A toy quadcopter's body is closed at the front by a cap, held between the upper and lower shells when they are screwed together. Measure from the shells' seam (z = 0) and the body's centre (y = 0, nose toward −y), in mm.

- The shells leave an opening 32.6 wide at the seam, from z = −4 to 8. Its sides lean inward by 1.5° above and below the seam.
- The front wall around it runs from y = −55 to −53.
- Ribs at x = ±12 stop the cap at y = −51.6, near its top and bottom edges.
- Behind the wall there is room out to x = ±17.1.
- The cap must not fall out or push in, even in a fall of the 130 g craft from 1 m.
- Dry outdoor use. 100,000 a year.

The shells can trap the cap, so it needs no screws or glue. It is a shallow ABS cup, injection moulded, with 1 mm walls and an open back.

Its outline is 32.4 mm wide at the seam and 11.8 mm high, which leaves 0.1 mm all round in the opening. The sides follow the opening's 1.5° lean.

An ear on each side stands out 0.8 mm behind the front wall and stops the cap from coming out forward. The ears reach x = ±17, just inside the side walls. The cap's back edge lies at y = −51.7, 0.1 mm from the ribs, so a knock on the nose passes straight into the shells. The ears are 1 mm thick and clear the front wall by up to 0.3 mm.

The front bulges to y = −57.2, and its edge is rounded by 0.8 mm.

The model, in CadQuery:

```python
"""Nose cap."""

import math
import cadquery as cq

WALL = 1.0
DRAFT = 1.5
BODY_HALF_WIDTH = 21.5
BODY_HALF_LENGTH = 55  # from the body's centre to the outside of the shells' front wall
NOSE_HALF_WIDTH = 16.2
NOSE_BOTTOM, NOSE_TOP = -3.9, 7.9
NOSE_BULGE = 2.2
NOSE_WALL = 2
NOSE_EAR = 0.8
NOSE_BACK = -BODY_HALF_LENGTH + NOSE_WALL + 1.3


def slope(angle):
    return math.tan(math.radians(angle))


def nose_outline(grow):
    """The cap's outline, widest at the seam."""
    half, lean = NOSE_HALF_WIDTH + grow, slope(DRAFT)
    side = [(half + NOSE_BOTTOM * lean, NOSE_BOTTOM - grow), (half, 0), (half - NOSE_TOP * lean, NOSE_TOP + grow)]
    points = side + [(-x, z) for x, z in reversed(side)]
    return cq.Sketch().polygon(points + points[:1]).vertices(">Y or <Y").fillet(1.5 + grow).reset()


def nose_skin(inset):
    edge, middle = -BODY_HALF_LENGTH - 0.5 + inset, (NOSE_TOP + NOSE_BOTTOM) / 2
    face = (
        cq.Workplane("YZ")
        .moveTo(edge, NOSE_BOTTOM - 0.5)
        .threePointArc((edge - NOSE_BULGE + 0.5, middle), (edge, NOSE_TOP + 0.5))
        .lineTo(NOSE_BACK + 2, NOSE_TOP + 0.5)
        .lineTo(NOSE_BACK + 2, NOSE_BOTTOM - 0.5)
        .close()
        .extrude(BODY_HALF_WIDTH, both=True)
    )
    skin = (
        cq.Workplane("XZ", origin=(0, NOSE_BACK + inset, 0))
        .placeSketch(nose_outline(-inset))
        .extrude(8, taper=0.6)
        .intersect(face)
    )
    if not inset:
        skin = skin.faces("<Y").edges().fillet(0.8)
    return skin


def make_nose_cap():
    # ears behind the shells' front wall
    ears = cq.Workplane("XY", origin=(0, NOSE_BACK - WALL, -2.2)).box(
        2 * (NOSE_HALF_WIDTH + NOSE_EAR), WALL, 5.5 + 2.2, centered=(True, False, False)
    )
    return nose_skin(0).union(ears).cut(nose_skin(WALL))


result = make_nose_cap()
```
